Design the piece that joins an electric motor to a gearbox on the same axis. The two faces stand 15 mm apart. Angles count from the cable side, which is up, and run counterclockwise as seen from the gearbox.

- Motor face: spigot 110 mm across and 6 mm long; four M8 threads on a 150 mm circle at 45°, 135°, 225° and 315°. The motor's end is 177 mm across there.
- Gearbox face: spigot 130 mm across and 6 mm long; four M10 threads on a 195 mm circle at −36°, 84°, 144° and 264°.
- The finished motor is mounted on the finished gearbox, so the last screws must be reached from the motor's side.
- It carries the motor's 30 kg, centred 135 mm away, and 38 N m.
- The gearbox's shaft seal may weep oil, which must not reach the motor.
- The assembly passes a 225 mm hole.
- Low weight counts. 400 a year.

Two screw circles and two spigots call for a plate that is fixed to the motor first and to the gearbox second. The motor's M8 screws go in from the gearbox side, with their heads sunk 8.5 mm so that the face stays flat. The M10 screws go in from the motor's side, outside its 177 mm end.

Those heads set the outside at 211 mm, flush with their edges. This leaves only 2.5 mm of rim beside each hole, which is accepted because the screws clamp and the spigots carry the weight.

The loads are small, so 15 mm aluminium plate does, at a third of steel's weight. The blank is laser-cut, both registers are turned, and the holes are milled.

Between the two spigots 3 mm stay open. A 7 mm hole leads from there to the lowest point of the rim, so weeping oil drips out before it reaches the motor. The cable side has a flat.

CAD program (CadQuery, mm):

```python
"""Adapter plate. Z runs from the motor's face, at 0, to the gearbox's; X points to the cable side, which is up."""

import math

import cadquery as cq

ADAPTER_Z = 286
COVER_Z = 301
LEAD = 0.5  # lead-in chamfer
CLEAR = {4: 4.5, 6: 6.6, 8: 9, 10: 11, 12: 13}
TIES = (45, 135, 225, 315)
MOTOR_SPIGOT_R = 55
MOTOR_BOLT_R = 75
ADAPTER_R, ADAPTER_FLAT, ADAPTER_T = 105.5, 92.5, COVER_Z - ADAPTER_Z
ADAPTER_BOLT_R, ADAPTER_BOLTS = 97.5, (-36, 84, 144, 264)
SINK_D, SINK_DEPTH = 14.5, 8.5
WEEP_AT, WEEP_D = 180, 7  # oil that passes the input seal drips out here, and not into the motor
COVER_SPIGOT_R = 65
COVER_SPIGOT_L = 6


def around(radius, angles):
    """Places on a circle."""
    return [(radius * math.cos(math.radians(a)), radius * math.sin(math.radians(a))) for a in angles]


def land(radius, z0, z1, start=LEAD, end=LEAD):
    """A diameter from z0 to z1 with its chamfers; negative chamfers open a bore."""
    first = [(radius - start, z0), (radius, z0 + abs(start))] if start else [(radius, z0)]
    last = [(radius, z1 - abs(end)), (radius - end, z1)] if end else [(radius, z1)]
    return first + last


def bore(radius, z0, z1, start=LEAD, end=LEAD):
    return land(radius, z0, z1, -start, -end)


ADAPTER_OUT = land(ADAPTER_R, 0, ADAPTER_T)
ADAPTER_STEP = ADAPTER_T - COVER_SPIGOT_L - 0.5
WEEP_L = ADAPTER_R - MOTOR_SPIGOT_R + 1
ADAPTER_IN = bore(MOTOR_SPIGOT_R, 0, ADAPTER_STEP) + bore(COVER_SPIGOT_R, ADAPTER_STEP, ADAPTER_T, start=0)

beyond_flat = (
    cq.Workplane("YZ")
    .workplane(offset=ADAPTER_FLAT)
    .rect(2 * ADAPTER_R, 4 * ADAPTER_T)
    .extrude(ADAPTER_R)
)
weep = (
    cq.Workplane("YZ", origin=(ADAPTER_R - WEEP_L, 0, ADAPTER_T / 2))
    .circle(WEEP_D / 2)
    .extrude(WEEP_L)
    .rotate((0, 0, 0), (0, 0, 1), WEEP_AT)
)

plate = (
    cq.Workplane("XZ")
    .polyline(ADAPTER_OUT + ADAPTER_IN[::-1])
    .close()
    .revolve(360, (0, 0, 0), (0, 1, 0))
    .cut(beyond_flat)
    .faces(">Z")
    .workplane(origin=(0, 0, ADAPTER_T))
    .pushPoints(around(ADAPTER_BOLT_R, ADAPTER_BOLTS))
    .hole(CLEAR[10])
    .faces(">Z")
    .workplane(origin=(0, 0, ADAPTER_T))
    .pushPoints(around(MOTOR_BOLT_R, TIES))
    .cboreHole(CLEAR[8], SINK_D, SINK_DEPTH)
    .cut(weep)
)

result = plate
```
